Cleaners reach the brushes of a scrubbing robot from the side, so the lower right flank needs a cover that comes off by hand and otherwise sits flush. With x outward from the centreline, y rearward and z from the floor, the front cover ends at y −95.5 with its top at z 170, the rear cover starts at y 167.5 with its top at z 189, and a panel set back 4.5 mm reaches down to z 160. The outer skin lies at x 271 at the floor at y 167, and leans in by 1.5 degrees upward and 0.6 degrees forward. Inside are a steel wall at x 230, unbroken from z 104 to 125 except at y 34 to 50, and a floor plate with its edge at x 257 to 259 and its underside at z 100. The place is splashed with detergent; 1,000 covers a year.

No tool may be needed, and nothing may show outside, so magnets hold it.

The cover is a 3 mm ABS moulding from y −94.5 to 166.5, which leaves 1 mm seams at both ends. Its lower edge hangs 26 mm above the floor; its upper edge climbs from 170 to 189 mm to meet both neighbours.

Two hollow posts reach in from the skin to the steel wall at z 115, within its unbroken band. Each takes a 12 × 5 mm magnet that stands 0.1 mm proud, so it touches the steel before the plastic does. The bore has no step behind the magnet, so it is glued in, and a gauge holds it at that height until the glue has set.

Two tabs slide under the floor plate and stop the cover riding up. They thin from 1.65 mm at the plate's edge to about 1.2 mm at the tip, which gives only 0.2 mm of lead. They find their way in blind because the posts reach 7 mm further in: these come to lie on the plate first, and hold the tips nearly 4 mm under it.

With plain posts only the magnets' grip would keep the cover from sliding down again, and it could sit about 3.5 mm low, out of line with its neighbours. So each post has a 1.8 mm rib below it that rests on the plate: it reaches down to z 104.2, which leaves 0.2 mm of play, and is sloped at its inner end so that it lifts the cover as it goes in. The rib starts 10 mm back from the post's inner end, so that the tips are already 3 mm in under the plate when it begins to lift.

Posts, ribs and tabs all point inward, the way the part leaves its mould. Where they meet the 3 mm skin, the tabs, the ribs and the posts' walls are 1.8 mm thick: 60% of the skin, which is the usual limit. Tabs as thick as the skin, or posts 1 mm larger in outside diameter, with walls of 2.3 mm there, would leave sink marks on the outer face.

The part in CadQuery (millimetres):

```python
"""Right sill. It is built at negative x: the brief's outward x is -x here."""

import math
import cadquery as cq

SKIN_HIGH = 1000
SKIN_HALF = (271, 245)
NOSE_Y = -95  # the nose ends and the flat flank begins
WAIST_Y = 167
FLANK_DRAFT = 0.011  # the flanks lean in from the waist, so that front and rear covers leave their moulds
WALL = 3
TAB = 1.65  # the tabs' thickness at the plate's edge; their draft makes it 1.8 at the skin, which leaves no sink marks
SEAM = 0.5
HEM_Z = 26
BASE_TOP = 170
SILL_REAR_Z = 189
SILL_TABS, SILL_POSTS = [(246, -78), (246, 110)], [(-60, 115), (135, 115)]  # the sills pull off for the brushes
BASE_Z = 100
PLATE = 4
FRAME_X = 230


def tan(degrees):
    return math.tan(math.radians(degrees))


def rod(x, y, z, d, length, far_d):
    """A cone along x."""
    return cq.Workplane(obj=cq.Solid.makeCone(d / 2, far_d / 2, length, cq.Vector(x, y, z), cq.Vector(1, 0, 0)))


def hull(inset=0):
    """All that lies inside the skin's flat flank."""
    lean = (SKIN_HALF[0] - SKIN_HALF[1]) / SKIN_HIGH
    flank = cq.Plane(
        origin=(SKIN_HALF[0] - inset, WAIST_Y, 0),
        xDir=(FLANK_DRAFT, 1, 0),
        normal=(1, -FLANK_DRAFT, lean),
    )
    return cq.Workplane(flank).rect(1000, 1000).extrude(-300)


def magnet_post(y, z):
    """A hollow post from the frame out to a cover; the magnet in its mouth stands 0.1 proud."""
    bore = rod(FRAME_X, y, z, 12.2, 100, 10.4).intersect(hull(WALL + 0.3))
    return rod(FRAME_X + 0.1, y, z, 14.6, 100, 16.4).intersect(hull(WALL / 2)).cut(bore)


def post_rib(y, z):
    """A rib under a post, which rests on the base plate; its sloped inner end lifts the cover as it goes in."""
    top = z - 6.7  # within the post's wall
    start, end = FRAME_X + 10, FRAME_X + 70

    def low(x, rise=0):
        return BASE_Z + PLATE + 0.2 + rise - (x - 258) * tan(0.6)  # 0.2 over the plate at its edge

    def half(x):
        return 0.9 + (x - 264) * tan(0.5)  # 1.8 thick at the skin

    plan = (
        cq.Workplane("XY", origin=(0, y, BASE_Z))
        .polyline([(start, -half(start)), (end, -half(end)), (end, half(end)), (start, half(start))])
        .close()
        .extrude(20)
    )
    return (
        cq.Workplane("XZ", origin=(0, y, 0))
        .polyline([(start, low(start, 3.4)), (FRAME_X + 16, low(FRAME_X + 16)), (end, low(end)), (end, top), (start, top)])
        .close()
        .extrude(5, both=True)
        .intersect(plan)
        .intersect(hull(WALL / 2))
    )


def fixing_tab(x, y):
    """A tab that slides under the base plate."""

    def section(u):
        return 24.6 + 2 * u * tan(2), TAB + 2 * (u - 12) * tan(0.6)

    return (
        cq.Workplane("YZ", origin=(x - 9, y, BASE_Z - TAB / 2))
        .rect(*section(-9))
        .workplane(offset=9 + 130)
        .rect(*section(130))
        .loft(ruled=True)
        .intersect(hull(WALL / 2))
    )


def make_left_sill():
    front, rear = NOSE_Y + SEAM, WAIST_Y - SEAM
    sill = (
        cq.Workplane("YZ")
        .polyline([(front, HEM_Z), (rear, HEM_Z), (rear, SILL_REAR_Z), (front, BASE_TOP)])
        .close()
        .extrude(300)
        .intersect(hull())
        .cut(hull(WALL))
    )
    for x, y in SILL_TABS:
        sill = sill.union(fixing_tab(x, y))
    for y, z in SILL_POSTS:
        sill = sill.union(magnet_post(y, z)).union(post_rib(y, z))
    return sill


result = make_left_sill().mirror("YZ")
```
